The grip face of a robotic thumb's last link touches dusty and oily objects, holds 0.2 kg for long and is pressed with about 21 N at peak. Seen from the end joint's axis, it must fit over a drive module 13.2 mm wide whose front lies 7 mm forward and whose tail ends at 18.85 mm, with 4.5 mm front corners beyond 9 mm; a rigid back meets it 3.3 mm behind the axis, along a line that rises from 19 mm on to 6.4 mm at the thumb's end, 29.5 mm out. The joint folds to 90° against a link whose own soft face stands 10.2 mm forward, and 500 pads a year are needed, replaceable when worn.

Oil rules out natural rubber, so the pad is NBR, pressed in a simple mould.

It is one thick cap and not a thin skin. Over the module's front there is about 2 mm of rubber, at the sides up to 3.2 mm, and beyond the module's tail up to about 10 mm of solid rubber, where the tip meets small objects. The pocket follows the module, including its rounded front corners, so the load goes straight into the housing.

The outside is a full oval, 19.6 mm wide at most, that tapers to the tip. Its rear edge is the line on which it meets the back. The pocket has no catch: a tape that peels off holds the pad to the back, so a worn one can be replaced. The lower edge slopes away from the joint, from 6.9 mm at the module to about 11 mm at the face, so the folded link finds room.

Ten rings of shallow grooves, 0.9 mm apart and 0.06 mm deep, texture the grip face.

CAD program (CadQuery, mm):

```python
"""Thumb tip pad."""

import math
import cadquery as cq

TIP_LENGTH = 29.5
SMALL_FRONT = 7
SMALL_FACE = 7.6  # shoulder for the reducer
MODULE_HALF = 6.6
DRIVE_LENGTH = 11.1
LID_T = 0.15
WAIST_Z, WAIST_R = 9, 4.5  # the small housing is rounded here, to pass into a fingertip
FOLD_GAP = 0.35
HEEL_Z = 5.7
THUMB_TIP = ((0, 9.7, -8.9, 13.7), (11, 9.8, -9.4, 13.2), (16, 9.6, -9.1, 12.7), (20, 9.2, -8.2, 12.2), (23, 8.6, -6.5, 11.7),
             (26, 7.5, -3.4, 11), (28, 6, 0, 10.2), (29.1, 4.1, 3.2, 9.2), (TIP_LENGTH, 2, 5.3, 7.8))
TIP_FULLNESS = 3.1  # 2 is an ellipse
TIP_SPLIT = ((3.3, 19), (6.4, TIP_LENGTH))  # y, z: the line between pad and back
TIP_PAD_Z = 6.9
WHORL_Z, WHORL_PITCH, WHORL_RINGS, WHORL_DEPTH = 19.2, 0.9, 10, 0.06  # fingerprint grooves


def polar(radius, degrees):
    return radius * math.cos(math.radians(degrees)), radius * math.sin(math.radians(degrees))


def between(rows, at, key=lambda row: row[0]):
    """A row on the curves that pass through the given rows and never overshoot them."""
    steps = [key(b) - key(a) for a, b in zip(rows, rows[1:])]
    rates = [[(v - u) / h for u, v in zip(a, b)] for a, b, h in zip(rows, rows[1:], steps)]
    slopes = [rates[0], *([2 * p * q / (p + q) if p * q > 0 else 0 for p, q in zip(a, b)] for a, b in zip(rates, rates[1:])), rates[-1]]
    k = max([0] + [i for i in range(len(steps)) if key(rows[i]) <= at])
    h = steps[k]
    t = (at - key(rows[k])) / h
    return [(1 + 2 * t) * (1 - t) ** 2 * a + t * (1 - t) ** 2 * h * p + t * t * (3 - 2 * t) * b + t * t * (t - 1) * h * q
            for a, b, p, q in zip(rows[k], rows[k + 1], slopes[k], slopes[k + 1])]


def fold(front):
    """How far from a hinge a face at that depth must end, for the links to fold to a right angle."""
    return front + FOLD_GAP


def tip_split(z):
    (y0, z0), (y1, z1) = TIP_SPLIT
    return y0 + (y1 - y0) * max(z - z0, 0) / (z1 - z0)


def closed_spline(points):
    return cq.Edge.makeSpline(points, periodic=True, parameters=[float(k) for k in range(len(points) + 1)])


def tip_body(rows, seam):
    """The smooth solid that a fingertip's pad and back are cut from. Its sections start at the angle seam, on the side that is cut away."""
    def run(row):  # grows evenly along the outline
        return row[0] + row[2] - row[1]

    def full(value):
        return math.copysign(abs(round(value, 9)) ** (2 / TIP_FULLNESS), value)

    sections, count = [], 14
    for share in (k / (count - 1) for k in range(count)):
        z, half, front, back = between(rows, run(rows[0]) + (run(rows[-1]) - run(rows[0])) * share, run)
        widest = min(TIP_SPLIT[0][0] - 0.6 + 3.6 * share ** 3, back - 1)
        points = [cq.Vector(half * full(c), widest + (back - widest if s > 0 else widest - front) * full(s), z)
                  for c, s in (polar(1, seam + angle) for angle in (0, 8, 22, 45, 68, 82, 90, 98, 112, 135, 158, 172, 180, 188, 202, 225, 248, 262, 270, 278, 292, 315, 338, 352))]
        sections.append(cq.Wire.assembleEdges([closed_spline(points)]))
    return cq.Solid.makeLoft(sections)


def whorl(body):
    """The fingerprint: rings of shallow V section, laid on the pad's face."""
    skin, rings = max(body.Faces(), key=lambda face: face.Area()), []
    centre = cq.Vector(0, 3, WHORL_Z - 3)

    def loop(radius, height):
        points = []
        for angle in range(0, 360, 15):
            u, v = polar(math.degrees(radius / 12), angle)
            turn, rise = math.radians(u), math.radians(v + 15)
            ray = cq.Vector(math.sin(turn), -math.cos(turn) * math.cos(rise), math.cos(turn) * math.sin(rise))
            pieces = cq.Edge.makeLine(centre, centre + ray * 30).split(skin).Edges()
            spot = min(pieces, key=lambda piece: (piece.Center() - centre).Length).endPoint()
            points.append(spot + ray * height)
        return closed_spline(points)

    for k in range(1, WHORL_RINGS + 1):
        r, half = k * WHORL_PITCH, 0.48 * WHORL_PITCH
        loops = [loop(r, -WHORL_DEPTH), loop(r + half, 0.03), loop(r, 0.5), loop(r - half, 0.03)]
        faces = [cq.Face.makeRuledSurface(a, b) for a, b in zip(loops, loops[1:] + loops[:1])]
        rings.append(cq.Solid.makeSolid(cq.Shell.makeShell(faces)).fix())
    return rings


def tip_pad_side():
    (y0, z0), (_, z1) = TIP_SPLIT
    return (
        cq.Workplane("YZ", origin=(-12, 0, 0))
        .polyline([(y0, HEEL_Z + 0.3), (y0, z0), (tip_split(z1 + 1), z1 + 1), (-12, z1 + 1), (-12, fold(12) + 2.2), (FOLD_GAP - TIP_PAD_Z, TIP_PAD_Z)])
        .close()
        .extrude(24)
    )


def tip_room(low, high):
    """A block of the pocket for the module."""
    return (
        cq.Workplane("XY", origin=(0, (12 - SMALL_FRONT) / 2, low))
        .rect(2 * MODULE_HALF, 12 + SMALL_FRONT)
        .extrude(high - low)
    )


body = tip_body(THUMB_TIP, 90)
waist = tip_room(WAIST_Z, SMALL_FACE + DRIVE_LENGTH + LID_T).edges("|Z and <Y").fillet(WAIST_R)

result = (
    cq.Workplane(obj=body.cut(*whorl(body)))
    .intersect(tip_pad_side())
    .cut(tip_room(0, WAIST_Z))
    .cut(waist)
)
```
